- Clamps the inner rings of a drive screw's fixed bearings, through a spacer of 12 mm diameter.
- Datum: the spacer's outer face, with distances towards the motor.
- The journal is threaded M8 x 1 up to 6.5 mm.
- A coupling starts at 7.5 mm.
- Around the journal, screw heads stand up to 1.3 mm beyond the datum and leave a free circle of 22.5 mm.
- During assembly the place is open from the side for tools.
- Thrust: 540 N at peak, reversing, at up to 3,000 rpm. The nut must not work loose, must press squarely on the bearings, and must come off again without damage to the journal's thread.
- Yearly need: 1,200.

Reversing thrust makes loosening the danger, not strength: 540 N over the journal's 39 mm² of thread is only 14 MPa.

The nut is 6 mm long, so all six turns engage and 1.5 mm stays free before the coupling. An M3 thread runs in from the middle of one flat for a brass set screw. Brass grips the journal's thread without bruising it.

Hexagon bar of 14 mm across flats gives spanner faces without milling. Its corners measure 16.2 mm and pass well inside the ring of screw heads. A thin spanner reaches the flats beyond those heads. The corners are bevelled at 30° at both ends.

Free-cutting steel turns quickly and takes the fine thread cleanly. Bearing face and thread are cut in one chucking, because a face out of square would tilt the inner rings.

The part in CadQuery (millimetres):

```python
"""Locknut."""

import math
import cadquery as cq

FIXED_BEARING = (8, 22, 7)
LOCKNUT_AF = 14
LOCKNUT_L = 6

r = LOCKNUT_AF / 2
bevel = 2 * math.tan(math.radians(30))

envelope = (
    cq.Workplane("XZ")
    .polyline([(0, 0), (r, 0), (r + 2, bevel), (r + 2, LOCKNUT_L - bevel), (r, LOCKNUT_L), (0, LOCKNUT_L)])
    .close()
    .revolve(360, (0, 0), (0, 1))
)
bore = cq.Workplane("XY").circle(FIXED_BEARING[0] / 2).extrude(LOCKNUT_L)
side_hole = cq.Workplane("XZ", origin=(0, r, LOCKNUT_L / 2)).circle(3 / 2).extrude(r)

nut = (
    cq.Workplane("XY")
    .polygon(6, LOCKNUT_AF / math.cos(math.radians(30)))
    .extrude(LOCKNUT_L)
    .intersect(envelope)
    .cut(bore)
    .cut(side_hole)
)

result = nut
```
